The two leg cases of a walking toy hang from posts near their tops, so their lower edges can splay or close in. Tie them together at the bottom.

Use the toy's cross shaft and middle plane as datum. Each case has two upright plates, which stand from 26 to 28 and from 33 to 35 mm off the middle. All four have two notches, 7.7 mm ahead of the shaft and 7.7 mm behind it, 12.5 mm below it. A notch seats a round pin of 2.5 mm with 0.2 mm of play and opens downward past a small lip.

The gearbox lies between the cases, 8.8 mm to each side, with its underside 11.3 mm below the shaft. The floor is 32.5 mm below the shaft. Feet dragging sideways load the tie with about 2 N. A child fits it once both cases are on, and takes it off before them. 100,000 a year.

One flat ABS moulding can reach all eight notches. It lies in the mould's parting and needs no slides.

Two pins, 2.5 mm thick, run out to each side, to 36 mm from the middle, so each passes through both plates of its case and 1 mm beyond. They snap past the notches' lips when pushed up from below, and no tool is needed.

Pins alone would slide in the notches and hold nothing sideways. So each has two collars between the plates, 4.2 mm across, with 0.15 mm of play to the plate on each side. These take the 2 N either way.

Between the cases, two bars 21 mm off the middle join the pins, and a cross joins the bars and keeps the frame from skewing. The bars are 2 mm wide and 1.8 mm thick, so they pass 0.3 mm under the gearbox.

The model, in CadQuery:

```python
"""Brace. X runs along the toy and Y across it from the middle plane; z = 0 is the pins' axis, 12.5 mm below the cross shaft."""

import math
import cadquery as cq

LEAD = 0.3  # lead-in chamfer
WALL = 1.2
CASE_Y = 30.5
PLATE_IN = 2.5
BRACE = (7.7, -12.5)
BRACE_D = 2.5
BRACE_L = 72
BRACE_BAR_Y = 21  # a cross between two bars
BRACE_BAR = 2
BRACE_COLLAR_D = 4.2
END_PLAY = 0.15

x, collar = BRACE[0], PLATE_IN - END_PLAY
r, collar_r = BRACE_D / 2, BRACE_COLLAR_D / 2
lead = 0.6
foot, tip = BRACE_BAR_Y - BRACE_BAR, BRACE_L / 2

pin = (
    cq.Workplane("XY")
    .polyline([
        (0, foot),
        (r - lead, foot),
        (r, foot + lead),
        # collars between the plates tie the foot of one case to the other
        (r, CASE_Y - collar),
        (collar_r - LEAD, CASE_Y - collar),
        (collar_r, CASE_Y - collar + LEAD),
        (collar_r, CASE_Y - collar + WALL),
        (r, CASE_Y - collar + WALL),
        (r, CASE_Y + collar - WALL),
        (collar_r, CASE_Y + collar - WALL),
        (collar_r, CASE_Y + collar - LEAD),
        (collar_r - LEAD, CASE_Y + collar),
        (r, CASE_Y + collar),
        (r, tip - lead),
        (r - lead, tip),
        (0, tip),
    ])
    .close()
    .revolve(360, (0, 0, 0), (0, 1, 0))
)
pins = pin.union(pin.mirror("XZ"))

brace = (
    cq.Workplane("XY")
    .pushPoints([(0, BRACE_BAR_Y), (0, -BRACE_BAR_Y)])
    .rect(2 * x, BRACE_BAR)
    .extrude(BRACE_BAR / 2 - 0.1, both=True)
)
for side in (1, -1):
    brace = brace.union(
        cq.Workplane("XY")
        .slot2D(
            2 * math.hypot(x, BRACE_BAR_Y) + BRACE_BAR,
            BRACE_BAR,
            math.degrees(math.atan2(BRACE_BAR_Y, side * x)),
        )
        .extrude(BRACE_BAR / 2 - 0.1, both=True)
    )
for end in (1, -1):
    brace = brace.union(pins.translate((end * x, 0, 0)))

result = brace
```
